- This is the start and stop button on top of a floor-cleaning robot, worked by one finger.
- Datum: the tip of a tactile switch's round stem, 3.5 mm in diameter, pointing up. The switch moves 0.25 mm at 1.6 N.
- The switch body, 6 x 6 mm, ends 3.5 mm below the stem's tip. Its board lies 7 mm below the tip.
- The top cover has a 20 mm round opening, centred on the stem. The cover's underside is 1.0 mm below the stem's tip, and the rim round the opening is 2.2 mm above it.
- The button must stay in if the robot is turned over, and must not rub in the opening.
- It is the only control on a coloured top, so it has to stand out.
- 60,000 a year.

The switch already gives the stroke and the click, so the button only has to spread a fingertip's push and stay captive.

It is an ABS moulding, painted silver grey. The 19 mm cap leaves 0.5 mm all round in the 20 mm opening, and its edge is level with the rim. The top is dished 0.3 mm.

A 22.2 mm flange under the cover is wider than the opening, so the button can't fall out. The flange stands 0.5 mm below the cover and touches nothing in use.

A central boss has a blind 3.46 mm bore, 2.5 mm deep, that presses on the 3.5 mm stem; its mouth is flared to start the stem. The cap is hollow, with a top about 1.6 mm thick. Everything draws in one direction, so the mould needs no slide.

The model, in CadQuery:

```python
"""Button. Its flange stands on z = 0."""

import cadquery as cq

BOARD = 1.6
HEIGHT = 65
SKIN = 2.5
PAD_Z = 64.3
BUTTON_D = 19
BUTTON_Z, KEY_H, KEY_STEM = PAD_Z - SKIN - 1.7, 7, 3.5  # the button sits on the key's stem, its flange 0.5 clear of the top
KEY_Z = 54.2

top, r, seat, bore = HEIGHT - BUTTON_Z, BUTTON_D / 2, KEY_Z + BOARD + KEY_H - BUTTON_Z, KEY_STEM / 2 - 0.02
button = (
    cq.Workplane("XZ")
    .polyline([
        (0, seat), (bore, seat), (bore, 0.6), (bore + 0.25, 0.2), (2.7, 0.2),
        (2.8, top - 1.6), (r - 1.4, top - 1.6), (r - 1.3, 0), (r + 1.6, 0), (r + 1.6, 1.2),
        (r, 1.2), (r - 0.05, top), (r - 4, top), (r - 5, top - 0.25), (0, top - 0.3),
    ])
    .close()
    .revolve(360, (0, 0, 0), (0, 1, 0))
    .faces(">Z")
    .edges(cq.selectors.RadiusNthSelector(-1))
    .fillet(0.6)
)

result = button
```
